- Part: the axle at the crank end of a hand-wound cable drum.
- Datum: inner face of the drum's plastic side disc, z = 0, outward positive. The disc is 3 mm thick, with a 25.2 mm centre hole and four 4.5 mm holes 19 mm from the axis. The drum is hollow behind it, 114 mm wide.
- Sealed ball bearing 20 x 32 x 7 in the fixed frame, from z 11.5 to 18.5. Only its inner ring may be touched.
- The frame plate ends at z 23.5 and has a 27 mm hole.
- The crank is a 5 mm plate at z 39 to 44. Its hole is 16.1 mm round with two flats 12.1 mm apart, and an M5 screw with a washer holds it on.
- Hand force 150 N at 80 mm: 12 N m, both ways.
- Rain and spray. 1,000 a year.

One turned piece does it all, so bearing seat and crank seat run true to each other. 6061 is light and strong enough, and at 1,000 a year bar work needs no tooling.

A 50 mm flange, 6 mm thick, lies inside the drum and takes four M4 screws through the plastic disc. It spreads the crank's torque over a wide circle. A 25 mm step centres the disc. The shoulder behind the bearing is 23.5 mm, so it touches only the inner ring, and the journal is 20.01 mm for a light press.

Past the bearing the axle continues at 19 mm to the crank. There it steps to 15.9 mm with two milled flats 11.9 mm apart. At 12 N m the flats' edges see roughly 160 MPa, below the alloy's yield of about 275. They are the weakest place, so heavy loads should be hauled by hand and not wound in.

The seat ends 0.5 mm short of the crank's outer face, so the washer clamps the crank and not the axle.

The part in CadQuery (millimetres):

```python
"""Crank stub. Here z = 0 is the middle of the drum; the brief's datum, the inner face of the side disc, lies at z = 104."""

import cadquery as cq

PITCH = {2.5: 0.45, 3: 0.5, 4: 0.7, 5: 0.8, 6: 1}
REEL_INSIDE = 115.5
FLANGE_T = 3
CORE_HALF = 104
REEL_BEARING = (20, 32, 7)
BEARING_SHOULDER = 23.5
STUB_FLANGE = 50
STUB_FLANGE_T = 6
STUB_SCREW_R = 19
CRANK_Z = 143
CRANK_T = 5
CRANK_FLATS = 12
CRANK_SEAT = 16
SIDES = (1, -1)


def half_section(outside):
    """The section of a round piece. Outside is (diameter, z), from one end to the other."""
    points = [(0, outside[0][1])] + [(d / 2, z) for d, z in outside] + [(0, outside[-1][1])]
    return cq.Workplane("XZ").polyline(points).close()


def tapped(z, size, length):
    """A tapped hole down the axis from z, drilled three pitches deeper than its thread."""
    d, depth = size - PITCH[size], length + 3 * PITCH[size]
    section = half_section([(size, z + 0.5), (size, z - length), (d, z - length), (d, z - depth), (0, z - depth - 0.3 * d)][:4])
    drill = section.revolve(360, (0, 0), (0, 1))
    tip = cq.Workplane(obj=cq.Solid.makeCone(d / 2, 0, 0.3 * d, cq.Vector(0, 0, z - depth), cq.Vector(0, 0, -1)))
    return drill.union(tip)


JOURNAL, JOURNAL_END = REEL_BEARING[0] + 0.01, REEL_INSIDE + REEL_BEARING[2]
STUB_ROOT = [(STUB_FLANGE - 1, CORE_HALF - STUB_FLANGE_T), (STUB_FLANGE, CORE_HALF - STUB_FLANGE_T + 0.5), (STUB_FLANGE, CORE_HALF), (25, CORE_HALF), (25, CORE_HALF + FLANGE_T),
             (BEARING_SHOULDER, CORE_HALF + FLANGE_T + 1), (BEARING_SHOULDER, REEL_INSIDE), (JOURNAL, REEL_INSIDE), (JOURNAL, JOURNAL_END - 0.5), (JOURNAL - 1, JOURNAL_END)]
CRANK_END = CRANK_Z + CRANK_T - 0.5
CRANK_STUB = STUB_ROOT + [(JOURNAL - 1, CRANK_Z), (CRANK_SEAT - 0.1, CRANK_Z), (CRANK_SEAT - 0.1, CRANK_END - 0.5), (CRANK_SEAT - 1.1, CRANK_END)]

flat = (CRANK_FLATS - 0.1) / 2
flats = (
    cq.Workplane("XY", origin=(0, 0, CRANK_Z))
    .pushPoints([(0, s * (flat + 10) / 2) for s in SIDES])
    .rect(20, 10 - flat)
    .extrude(CRANK_END - CRANK_Z)
)
# The M4 threads run right through the flange.
stub_holes = (
    cq.Workplane("XY", origin=(0, 0, CORE_HALF))
    .polarArray(STUB_SCREW_R, 45, 360, 4)
    .circle(4 / 2)
    .extrude(-STUB_FLANGE_T)
)

result = (
    half_section(CRANK_STUB)
    .revolve(360, (0, 0), (0, 1))
    .cut(flats)
    .cut(stub_holes)
    .cut(tapped(CRANK_END, 5, 13))
)
```
